This is the protective-earth conductor in the 630 A tap of a busbar tee. Datum: the tee's crossing, with x outward along the tap, y toward the earth side and z from the conductor's lower edge.

Inside the housing, which ends at x = 265, it has the space from y = 10 to 12, between an insulated phase bar and the earthed wall. An earth link, 2 thick, stands on its top edge at z = 60 from x = 48 to 108 and must connect over its full section. Insulating packing fills the space up to x = 41.75.

Outside, it becomes a joint blade 2 thick and 60 high, centred on y = 35 and lying on an earthed cheek at y = 36. The blade ends at x = 356; a joint pack slides over its last 44, which must be flat and bare.

It carries only fault current: 30 kA, cleared within 0.3 s. Its section must be at least half the phase bars' 240 mm². Make 400 a year.

The blade's 2 × 60 mm also fits the space in the housing, so one flat bar of that section serves from end to end. It gives 120 mm², half a phase bar. At 30 kA that is 250 A/mm², and 0.3 s warms the copper by about 2.4e-8 × (2.5e8)² × 0.3 / 3.45e6 = 130 K.

The bar is cut to length and bent, and tinned only once the link is welded on, because tin would spoil the weld. Oxygen-free copper stays sound beside the weld to the link.

Two opposite bends shift it 24 mm sideways, from y = 11 to 35. They begin just beyond the housing's end, so the bar lies flat on the wall inside. They finish early enough to leave about 50 mm straight at the tip, more than the 44 mm that the joint pack needs.

The inner end is at x = 44. That lets the link's weld run out 4 mm past its foot and stays 2.25 mm off the packing. The long edges are rounded to 0.5 mm, so that they don't cut the phase bar's insulation. A 20° bevel on both faces of the tip leads it into the joint pack.

CAD program (FreeCAD, mm):

```python
"""PE tap bar. Here x runs against the brief's: the tap leads out from the crossing toward -x."""

import math
import FreeCAD as App
import Part
from FreeCAD import Vector

Z = Vector(0, 0, 1)
TAP_LEG = 265
POLES = ("PE", "L1", "L2", "L3", "N")
LIVE = POLES[1:]
BAR_T, PE_T = 4, 2
TAP_BAR_H = 60
EDGE_R = {BAR_T: 1, PE_T: 0.5}  # the corners of bars and links are rounded, so that they don't cut the insulation
EPOXY, TAPE_T, TAPE_LAYERS = 0.25, 0.125, 2  # a seamless coat on each live conductor, and layers of half-lapped tape over it
FILM = EPOXY + TAPE_LAYERS * 2 * TAPE_T
STACK_PITCH = BAR_T + 2 * FILM
STACK = PE_T + len(LIVE) * STACK_PITCH
TIP_PITCH, PE_TIP = 15.5, -35
TAP_TIP = 91
TIP_BEVEL, TIP_LAND = 20, {BAR_T: 2.5, PE_T: 1.2}  # angle of the lead-in on both faces, and what it leaves of the end
FAN_FROM, FAN_TO, FAN_R = 7, 35, 15
THICK = {"PE": PE_T, **{pole: BAR_T for pole in LIVE}}
IN_STACK = {"PE": (PE_T - STACK) / 2, **{pole: PE_T - STACK / 2 + (k + 0.5) * STACK_PITCH for k, pole in enumerate(LIVE)}}
AT_TIP = {"PE": PE_TIP, **{pole: IN_STACK["L2"] + (k - 1) * TIP_PITCH for k, pole in enumerate(LIVE)}}
LINK_OUT = 108  # crossing to the far edge of a link's legs, which leaves room for ties on both sides of them
LINK_IN = LINK_OUT - TAP_BAR_H
TAP_BAR_END = LINK_IN - 4  # the weld runs out on the bar


def ribbon(path, radii, t):
    """A band t thick along path, bent at each corner to its middle radius."""
    ways = [(b - a).normalize() for a, b in zip(path, path[1:])]
    # points of the middle line, each with the direction across the band
    middle = [(path[0], Z.cross(ways[0]))]
    for point, a, b, radius in zip(path[1:], ways, ways[1:], radii):
        reach = radius * math.tan(a.getAngle(b) / 2)
        start, end = point - a * reach, point + b * reach
        centre = start + Z.cross(a) * math.copysign(radius, a.cross(b).z)
        crown = centre + (point - centre).normalize() * radius
        middle += [(start, Z.cross(a)), (crown, Z.cross(a + b).normalize()), (end, Z.cross(b))]
    middle.append((path[-1], Z.cross(ways[-1])))

    # out along one side and back along the other
    sides = [
        [point - across * (t / 2) for point, across in middle],
        [point + across * (t / 2) for point, across in reversed(middle)],
    ]
    edges = []
    for side, other in (sides, sides[::-1]):
        edges.append(Part.LineSegment(side[0], side[1]).toShape())
        for k in range(1, len(side) - 1, 3):
            edges.append(Part.Arc(side[k], side[k + 1], side[k + 2]).toShape())
            edges.append(Part.LineSegment(side[k + 2], side[k + 3]).toShape())
        edges.append(Part.LineSegment(side[-1], other[0]).toShape())
    return Part.Face(Part.Wire(edges))


def tap_path(pole, out=TAP_TIP, end=TAP_BAR_END):
    y, tip = -IN_STACK[pole], -AT_TIP[pole]
    return [
        Vector(-TAP_LEG - out, tip, 0),
        Vector(-TAP_LEG - FAN_TO, tip, 0),
        Vector(-TAP_LEG - FAN_FROM, y, 0),
        Vector(-end, y, 0),
    ], [FAN_R, FAN_R]


def on_edge(path, radii, t, height, r):
    """A flat section with corners of radius r, which stands on edge along path; its far end is rounded too."""
    part = ribbon(path, radii, t).extrude(Vector(0, 0, height))
    rounded = []
    for e in part.Edges:
        at_end = abs(e.CenterOfMass.x - path[-1].x) < 1e-4
        upright = abs(e.CenterOfMass.z - height / 2) < 1e-4
        rim = not upright and abs(e.Length - t) > 1e-4
        if at_end or rim:
            rounded.append(e)
    return part.makeFillet(r, rounded)


def bar(pole, path, radii, height):
    """The bare end at the start of path points along -x; it is bevelled to enter the joint pack."""
    t = THICK[pole]
    part = on_edge(path, radii, t, height, EDGE_R[t])
    tip = path[0]
    bevels = []
    for side in (1, -1):
        land = tip + Vector(0, side * TIP_LAND[t] / 2, 0)
        outer = land + Vector(0, side * t / 2, 0)
        back = outer + Vector(t / 2 / math.tan(math.radians(TIP_BEVEL)), 0, 0)
        profile = Part.Face(Part.makePolygon([land, outer, back, land]))
        bevels.append(profile.extrude(Vector(0, 0, height)))
    return part.cut(bevels)


pole = "PE"

path, radii = tap_path(pole)

result = bar(pole, path, radii, TAP_BAR_H)
Part.show(result)
```
